A micro servo needs a cover that closes its case from below and holds the lead. Positions are from the centre of the servo's base, x toward the output, z up, mm.

1. It fills z 0 to 3.3 and meets a case of 20.6 x 10.7 with 1.05 walls. The inner half of that wall has grooves 0.5 wide and 0.65 deep: 13.1 long on each side, 3.7 at the -x end.
2. Four 1.0 screws at x ±8.95, y ±4.0, with heads 2.0 x 0.65; none may stand below z 0.
3. A circuit board, 8.4 wide, rests at z 3.3 from x -1.85 to 9.15. Beyond x 7.9 it is notched to 5.8 wide, to pass between two of the screws.
4. The motor's end is at x -5.55, z 1.4. A foam pad, 5.0 diameter x 0.5, goes under it and must stay squeezed.
5. A flat lead, 2.4 x 0.8, leaves at the +x end under the seam. Tugs must not reach its solder joints.
6. 200,000 a year, used in dust.

This is a shallow ABS tray, injection moulded, with 0.5 degrees of draft. Its floor is 1.05 mm thick. That leaves 0.35 mm under the motor, so the 0.5 mm pad is squeezed by 0.15 mm and pushes the motor up.

Each corner is relieved 0.8 mm deep, so the 0.65 mm heads sit 0.15 mm inside the base. The floor steps up over the reliefs to keep its thickness. Full-height bosses put 2.5 mm of plastic under each head.

Lips of 0.4 x 0.5 mm enter the case's grooves with 0.05 mm of play, which locates the cover and lengthens the path for dust. Four ledges reach 0.55 mm in from the walls and carry the board's edges.

The lead's slot is 2.6 x 0.8 mm and open to the seam, so the lead is laid in rather than threaded. A 0.2 mm ridge across it leaves 0.6 mm for the 0.8 mm lead and grips the insulation.

The model, in build123d:

```python
"""Bottom cover."""

import math
from itertools import product as pairs
from build123d import *

length, width, corner_r = 20.6, 10.7, 0.5       # at the lower seam
lower_seam = 3.3
wall = 1.05
floor_t = 1.05
draft_angle = 0.5
edge_r, seam_break = 0.15, 0.05
tongue_w, tongue_h, tongue_lengths = 0.4, 0.5, (13.0, 3.6)   # stepped lips of the cover, along the sides and the motor end
rib_w, inner_r = 1.1, 0.15
relief_r, relief_h = 1.25, 0.8
slot_w, slot_h = 2.6, 0.8
grip_w, grip_h = 0.5, 0.2                       # ridge that bites into the lead's insulation
screw_inset = 1.35
screw_boss_r = 1.5
screw_clear_d = 1.15
screw_x, screw_y = length / 2 - screw_inset, width / 2 - screw_inset
screw_places = list(pairs((-screw_x, screw_x), (-screw_y, screw_y)))
tooth_break = 0.1
board_z = lower_seam
ledge = 0.55
rib_xs = (2.6, 5.6)
UP = (Align.CENTER, Align.CENTER, Align.MIN)


def level(z):
    return Plane.XY.offset(z)


def edges_at(shape, z):
    return shape.edges().filter_by_position(Axis.Z, z - 0.001, z + 0.001)


def drafted(plan, amount, end_r=0.0):
    """The plan extruded up or down, narrowing as it goes, and rounded at its far end."""
    z = plan.face().center().Z
    with BuildPart() as prism:
        extrude(plan, amount)
        draft(prism.faces().filter_by(Plane.XY, reverse=True), level(z), math.copysign(draft_angle, amount))
        if end_r:
            fillet(edges_at(prism, z + amount), end_r)
    return prism.part


def case_outline(z, inset=0.0):
    with BuildSketch(level(z)) as plan:
        RectangleRounded(length - 2 * inset, width - 2 * inset, corner_r)
    return plan.sketch


def room_outline(z, inset, boss_r=screw_boss_r):
    """The inside of the case in plan, with a screw boss in each corner."""
    with BuildSketch(level(z)) as plan:
        Rectangle(length - 2 * inset, width - 2 * inset)
        with GridLocations(2 * (screw_x + wall), 2 * (screw_y + wall), 2, 2):
            RectangleRounded(2 * (boss_r + wall), 2 * (boss_r + wall), boss_r, mode=Mode.SUBTRACT)
        corners = [v for v in plan.vertices() if min(abs(abs(v.X) - length / 2 + inset), abs(abs(v.Y) - width / 2 + inset)) < 0.001]
        fillet(corners, inner_r)
    return plan.sketch


def tongue_outline(z, play):
    """The stepped lips at the lower seam: the inner half of the wall, along both sides and the motor end."""
    side, end = tongue_lengths
    with BuildSketch(level(z)) as plan:
        with GridLocations(0, width - 2 * wall + tongue_w, 1, 2):
            Rectangle(side + 2 * play, tongue_w + 2 * play)
        with Locations((wall - (length + tongue_w) / 2, 0)):
            Rectangle(tongue_w + 2 * play, end + 2 * play)
    return plan.sketch


with BuildPart() as cover:
    add(drafted(case_outline(lower_seam), -lower_seam))
    chamfer(edges_at(cover, lower_seam), seam_break)
    # Corner reliefs for the screw heads
    with BuildSketch():
        with GridLocations(2 * (screw_x + wall), 2 * (screw_y + wall), 2, 2):
            RectangleRounded(2 * (relief_r + wall), 2 * (relief_r + wall), relief_r)
    extrude(amount=relief_h, mode=Mode.SUBTRACT)
    fillet(edges_at(cover, 0), edge_r)
    # Tray, stepped over the reliefs, with lips and board ledges
    add(drafted(room_outline(lower_seam, wall), relief_h + floor_t - lower_seam), mode=Mode.SUBTRACT)
    add(drafted(room_outline(relief_h + floor_t, wall + 0.05, relief_r + wall), -relief_h, inner_r), mode=Mode.SUBTRACT)
    extrude(tongue_outline(lower_seam, 0), tongue_h)
    chamfer(edges_at(cover, lower_seam + tongue_h), tooth_break)
    with BuildSketch(level(floor_t)):
        with Locations([(x, side * (width / 2 - wall - ledge / 4)) for x, side in pairs(rib_xs, (-1, 1))]):
            Rectangle(rib_w, 1.5 * ledge)
    extrude(amount=board_z - floor_t)
    # The lead's slot is open to the seam
    with BuildSketch(Plane.YZ.offset(length / 2)):
        with Locations((0, lower_seam)):
            RectangleRounded(slot_w, 2 * slot_h, 0.3)
    extrude(amount=-1.5 * wall, mode=Mode.SUBTRACT)
    with BuildSketch(Plane.XZ):   # strain relief
        with Locations((length / 2 - wall + grip_w / 2 + tooth_break, lower_seam - slot_h)):
            Trapezoid(grip_w, grip_h, 50, align=(Align.CENTER, Align.MIN))
    extrude(amount=slot_w / 2 + edge_r, both=True)
    with Locations([(x, y, relief_h) for x, y in screw_places]):
        Cylinder(screw_clear_d / 2, lower_seam - relief_h, align=UP, mode=Mode.SUBTRACT)

result = cover.part
```
